Under the deck of a rack-lifting robot, a plate must spread four lifting points to the deck's corners. From its middle, the lifting lugs are at (±180, ±140.5) mm, each 40 x 20 mm on top with two M8 threads 22 mm apart along x, and the deck is held by M6 screws from above at (±315, ±279). Four vertical guide rods with M8 threads in their ends stand at (±230, ±210), and must find their own place in their bushes before they are fixed. The rack weighs 300 kg; in a hard stop one corner can take 1.6 kN. A soft safety edge hangs 22 mm down from the deck's underside, its inner face 290 mm from the centre line at the sides, and must be free to squash by 10 mm. It follows the deck's outline, which is notched in the middle of each side and end: there its inner face comes in to 201 mm from the plate's middle at the sides and 208 mm at the ends. There is 24 mm between the deck and the frame when lowered. The plate should be light. One per robot, 200 a year.

Aluminium 6061-T6, 20 mm thick, leaves 4 mm above the frame. Steel of the same stiffness would be about 14 mm thick and weigh twice as much.

The plate is an X: a 370 x 360 mm middle with four arms that taper to a 10 mm radius at the deck screws. I check an arm at a guide rod's hole, 108 mm from the tip. It sees 1,600 x 108 = 173 N m on some 66 mm of remaining width, about 39 MPa.

The tips end 1 mm inside the safety edge, so they are milled 8 mm thinner underneath. The edge can then squash its 10 mm before a finger meets the plate.

Rod holes are 10 mm for M8 screws, so each rod floats 1 mm each way until it is tightened. Their heads are sunk, and the lug screws are countersunk, so the deck lies flat. The outline and the central window are laser-cut.

The part in FreeCAD (millimetres):

```python
"""Carrier."""

import math

import FreeCAD as App
import Part
from FreeCAD import Vector

LENGTH = 900
WIDTH = 650
TABLE_SCREW = (315, 279)
WALL_T = 5
BAY = 115  # inner face of the walls
WALL_Y = BAY + WALL_T
LUG_X = 180
SHAFT_BUSH = (30, 47, 18, 22, 40.7)
COLLAR_L = 8
CRANK_T = 20
CRANK_Y = WALL_Y + COLLAR_L + (SHAFT_BUSH[3] - SHAFT_BUSH[2]) / 2 + 0.5
CARRIER_T, CARRIER, CARRIER_WINDOW, CARRIER_ROOT, CARRIER_TIP = 20, (370, 360), (140, 100), (165, 115, 72), 10  # its tips sag about 1 under 300 kg
REBATE_Y, REBATE = 265, 8  # under the tips, which lie close behind the sensing edge
LUG_HOLES = (22, 0)
GUIDE = (230, 210)
ROD_HOLE = 10
ROD_SINK = (18, 10)
CLEAR = {3: 3.4, 4: 4.5, 5: 5.5, 6: 6.6, 8: 9}  # clearance holes
SUNK = 2.24  # ISO 10642 head, in thread diameters
SIDES = (1, -1)  # left, right


def rounded_box(length, width, height, radius):
    """A box centred on the z axis, with rounded upright edges."""
    block = Part.makeBox(length, width, height, Vector(-length / 2, -width / 2, 0))
    return block.makeFillet(radius, [e for e in block.Edges if e.BoundBox.ZLength > height / 2])


def hull(a, b):
    """The face inside a belt laid anticlockwise round two circles (x, y, radius)."""
    along = math.atan2(b[1] - a[1], b[0] - a[0])
    spread = math.acos((a[2] - b[2]) / math.hypot(b[0] - a[0], b[1] - a[1]))

    def rim(c, angle):
        return Vector(c[0] + c[2] * math.cos(angle), c[1] + c[2] * math.sin(angle), 0)

    a_on, a_off = rim(a, along + spread), rim(a, along - spread)
    b_on, b_off = rim(b, along - spread), rim(b, along + spread)
    edges = [
        Part.LineSegment(a_off, b_on).toShape(),
        Part.Arc(b_on, rim(b, along), b_off).toShape(),
        Part.LineSegment(b_off, a_on).toShape(),
        Part.Arc(a_on, rim(a, along + math.pi), a_off).toShape(),
    ]
    return Part.Face(Part.Wire(edges))


def grid(pitch, centre=(0, 0)):
    """The corners of a hole pattern; a pitch of 0 gives a pair."""
    return sorted({(centre[0] + i * pitch[0] / 2, centre[1] + j * pitch[1] / 2) for i in SIDES for j in SIDES})


def corners(point):
    """A point and its mirror images: front left, front right, rear left, rear right."""
    return [(i * point[0], j * point[1]) for i in SIDES for j in SIDES]


def holes(points, diameter):
    return [Part.makeCylinder(diameter / 2, CARRIER_T, Vector(x, y, 0)) for x, y in points]


def countersunk(points, z, thread):
    radius, head = CLEAR[thread] / 2, SUNK * thread / 2
    depth = head - radius  # 90 degree head
    return holes(points, CLEAR[thread]) + [
        Part.makeCone(radius, head, depth, Vector(x, y, z - depth)) for x, y in points
    ]


LUG_SCREWS = [p for centre in corners((LUG_X, CRANK_Y + CRANK_T / 2)) for p in grid(LUG_HOLES, centre)]

carrier = rounded_box(*CARRIER, CARRIER_T, 10)
arms = [
    hull((*root, CARRIER_ROOT[2]), (*tip, CARRIER_TIP)).extrude(Vector(0, 0, CARRIER_T))
    for root, tip in zip(corners(CARRIER_ROOT), corners(TABLE_SCREW))
]
carrier = carrier.multiFuse(arms).removeSplitter()
carrier = carrier.cut(rounded_box(*CARRIER_WINDOW, CARRIER_T, 40))
carrier = carrier.cut(holes(corners(TABLE_SCREW), 6))

rebate_w = WIDTH / 2 - REBATE_Y
for y in (REBATE_Y, -WIDTH / 2):
    carrier = carrier.cut(Part.makeBox(LENGTH, rebate_w, REBATE, Vector(-LENGTH / 2, y, 0)))

carrier = carrier.cut(countersunk(LUG_SCREWS, CARRIER_T, 8))
carrier = carrier.cut(holes(corners(GUIDE), ROD_HOLE))
carrier = carrier.cut([
    Part.makeCylinder(ROD_SINK[0] / 2, ROD_SINK[1], Vector(x, y, CARRIER_T - ROD_SINK[1]))
    for x, y in corners(GUIDE)
])

result = carrier.removeSplitter()
Part.show(result)
```
